Positions run along the axis from the motor's mounting face, forward positive, in mm.
- Carries a stepper motor's rotor and drives a coupling in front and an encoder behind.
- Ends: 6.35 +0/−0.012, reaching +20 and −70, each with a flat 15 long and 5.8 across.
- Two 608 bearings (bore 8), pressed on, at −0.5 to −7.5 and −41.7 to −48.7.
- Two toothed steel cores, bore 8.02, pressed on at −10.3 to −23.3 and −25.9 to −38.9. They must slide freely over the bearing seats first.
- A magnet ring between the cores makes one north and the other south. The shaft must not short it.
- The cores' teeth are ground true to the bearing seats once fitted.
- Loads: 1.17 Nm, 75 N sideways at the front tip, 15 N endways.

A carbon-steel shaft would carry the magnet's flux straight from core to core. Stainless 303 is non-magnetic and turns well.

The barrel is nearly plain. The bearing seats are 8.004, and the cores' seat between them is 8.032, or 0.012 over the bore. Cores bored 8.02 therefore pass the bearing seats freely and grip only where they belong. At about 140 MPa and a friction of 0.1, each core holds some 18 Nm. Leads of 15° for the bearings and 16.5° for the cores start every fit.

With no shoulders, the cores and bearings can go on from the ends, and thin bar is enough.

Bending is worst where the barrel drops to 6.35, at the mounting face: 75 × 20 / 25.1 = 60 MPa. A 0.4 fillet softens that corner. Centre holes of 60° in both ends let the seats, and later the teeth, be ground on one axis.

The part in build123d (millimetres):

```python
"""Shaft. z = 0 lies in the mounting face."""

from math import radians, tan
from build123d import *

LENGTH = 54
FRONT, STACK = 8, 33.5
CORE_L, CORE_BORE = 13, 8.02  # the bore passes clear over the journals
MAGNET_T = 2.5
GLUE_LINE = 0.05
ROTOR_L = 2 * (CORE_L + GLUE_LINE) + MAGNET_T
SPACER_L = 2.8
BEARING_BORE = 8
BEARING_W = 7
MIDDLE = -FRONT - STACK / 2
ROTOR_MIDDLE = MIDDLE + 0.15  # ahead of the stator's middle, so that the spring washer behind the rear bearing goes flat before a core meets the motor's rear cap
END_D, FRONT_END, FLAT_L, FLAT_ACROSS, SHAFT_CHAMFER = 6.35, 20, 15, 5.8, 0.4
REAR_END = -LENGTH - 16
JOURNAL_D, SEAT_D = BEARING_BORE + 0.004, CORE_BORE + 0.012  # k5 for bearing 608, a light press fit for the cores
TAPER_L, TAPER_ANGLE, SHOULDER_R = 0.5, 15, 0.4
OVER_BEARINGS = ROTOR_L + 2 * (SPACER_L + BEARING_W)
BARREL_L = OVER_BEARINGS + 2 * TAPER_L
CENTRE_DRILL, CENTRE_D, CENTRE_DEPTH = 1.6, 3.35, 3  # centre hole DIN 332 A1.6
ON_BASE = (Align.CENTER, Align.CENTER, Align.MIN)


def level(z):
    return Plane.XY.offset(z)


def barrel_profile():
    """Radius and z along the shaft's thick length: the cores' seat between two journals, each with its lead."""
    lead = JOURNAL_D / 2 - TAPER_L * tan(radians(TAPER_ANGLE))
    half = [(SEAT_D / 2, ROTOR_L / 2), (lead, ROTOR_L / 2 + TAPER_L), (JOURNAL_D / 2, ROTOR_L / 2 + 2 * TAPER_L),
            (JOURNAL_D / 2, OVER_BEARINGS / 2), (lead, BARREL_L / 2)]
    return [(r, ROTOR_MIDDLE + way * z) for way in (-1, 1) for r, z in half[::way]]


with BuildPart() as shaft:
    with BuildSketch(Plane.XZ):
        Polygon((0, ROTOR_MIDDLE - BARREL_L / 2), *barrel_profile(), (0, ROTOR_MIDDLE + BARREL_L / 2), align=None)
    revolve(axis=Axis.Z)
    with Locations(level(REAR_END)):
        Cylinder(END_D / 2, FRONT_END - REAR_END, align=ON_BASE)
    rear_tip, *necks, front_tip = shaft.edges().filter_by(GeomType.CIRCLE).group_by(SortBy.RADIUS)[0].sort_by(Axis.Z)
    fillet(necks, SHOULDER_R)
    chamfer([rear_tip, front_tip], SHAFT_CHAMFER)
    with Locations(level(FRONT_END), -level(REAR_END)):
        CounterSinkHole(CENTRE_DRILL / 2, CENTRE_D / 2, CENTRE_DEPTH, counter_sink_angle=60)
    with Locations((0, FLAT_ACROSS, FRONT_END - FLAT_L), (0, FLAT_ACROSS, REAR_END)):
        Box(END_D, END_D, FLAT_L, align=ON_BASE, mode=Mode.SUBTRACT)

result = shaft.part
```
